- What it does: lets a robot vacuum's obstacle sensor look out through the bumper, and hides the sensor from view.
- Datum: robot centre, floor at z 0, nose toward −y.
- Opening in the bumper: 62 × 29 mm, corners R5, centred at x 0, z 52. The bumper's wall is about 2.3 mm thick there.
- The bumper's outer face is conical there: radius 172.3 at z 34, 170.1 at z 73. The window may not stand proud of it.
- The sensor has two line lasers and a camera: three lenses 8 mm across at x −21, 0 and 21, z 52, with their faces at y −158.5.
- The window rides on the bumper, which moves 4 mm toward the lenses.
- It meets furniture, dust and wiping.
- Needed: 50,000 a year.

The sensor measures by the direction of its light, so the pane has flat, parallel faces although the bumper is curved. A pane curved like the bumper would bend the outer beams.

I mould it in dark PC, which stands knocks. The grade has to pass the sensor's light.

The pane is 2.2 mm thick, with a central field of 29 × 24 mm set 0.5 mm deeper. It lies just inside the bumper's wall. With the bumper pushed in, its back still clears the lenses by 1.4 mm.

A rim 2 mm wide at its root runs forward from the pane and follows the bumper's face 0.2 mm below it. The recessed pane thus stays clear of furniture. The recess opens outward by 8 degrees, which frees the mould.

At the inner edge the outline is about 0.1 mm smaller than the opening on each side, which centres the window for gluing. Draft on both parts widens the gap to about 0.15 mm at the outer face.

The model, in build123d:

```python
"""Window."""

from build123d import *

DRAFT, STEEP = 1, 0.5  # degrees: usual, and on deep walls
ROBOT_R = 175
LID_Z = 82
BUMPER_TOP_R = 169.2
BUMPER_FOOT_R = 172.4
STRIP_TOP_Z = 31.3
WINDOW_W, WINDOW_H, WINDOW_Z, WINDOW_PANE_W, WINDOW_Y = 62, 29, 52, 29, -165.5


def polygon(points, r=0):
    """A polygon, with one corner radius or one for each corner."""
    with BuildSketch() as s:
        Polygon(*points, align=None)
        for point, radius in zip(points, r if isinstance(r, list) else [r] * len(points)):
            if radius:
                fillet(s.vertices().sort_by_distance((*point, 0))[0], radius)
    return s.sketch


def rect(x0, x1, y0, y1, r=0):
    (x0, x1), (y0, y1) = sorted((x0, x1)), sorted((y0, y1))
    return polygon([(x0, y0), (x1, y0), (x1, y1), (x0, y1)], r)


def panel(w, h, r=0, at=(0, 0)):
    return rect(at[0] - w / 2, at[0] + w / 2, at[1] - h / 2, at[1] + h / 2, r)


SKETCH_PLANES = {"X": (Plane.YZ, 1), "Y": (Plane.XZ, -1), "Z": (Plane.XY, 1)}


def prism(outline, start, end, draft=DRAFT, axis="Z"):
    """An extrusion along an axis that has the outline at start and narrows toward end by the draft."""
    plane, sign = SKETCH_PLANES[axis]
    plane = plane.offset(sign * start)
    run, solids = plane.z_dir * sign * (end - start), []
    for face in outline.faces():
        solid = Solid.extrude(plane * face, run)
        if draft:
            walls = [f for f in solid.faces() if abs(f.normal_at().dot(plane.z_dir)) < 0.5]
            solid = solid.draft(walls, Plane(plane.origin, z_dir=run), draft)
        solids.append(solid)
    return solids


def pad(outline, start, end, draft=DRAFT, axis="Z"):
    add(prism(outline, start, end, draft, axis))


def pocket(outline, start, end, draft=DRAFT, axis="Z"):
    add(prism(outline, start, end, draft, axis), mode=Mode.SUBTRACT)


def turned(profile, r=0, mode=Mode.ADD):
    """A profile (radius, z), revolved about Z."""
    add(Solid.revolve(Plane.XZ * polygon(profile, r).face(), 360, Axis.Z), mode=mode)


def window_outline(grow=0):
    return panel(WINDOW_W + 2 * grow, WINDOW_H + 2 * grow, 5 + grow, (0, WINDOW_Z))


with BuildPart() as p:
    pad(window_outline(-0.03), WINDOW_Y + 1.6, -ROBOT_R, STEEP, "Y")
    turned([(0, STRIP_TOP_Z), (BUMPER_FOOT_R - 0.1, STRIP_TOP_Z), (BUMPER_TOP_R + 0.7, LID_Z - 9), (0, LID_Z - 9)], mode=Mode.INTERSECT)
    pocket(window_outline(-2), WINDOW_Y - 0.6, -ROBOT_R, -8, "Y")
    pocket(panel(WINDOW_PANE_W, WINDOW_H - 5, 0, (0, WINDOW_Z)), WINDOW_Y - 0.6, WINDOW_Y - 0.1, 0, "Y")

result = p.part
```
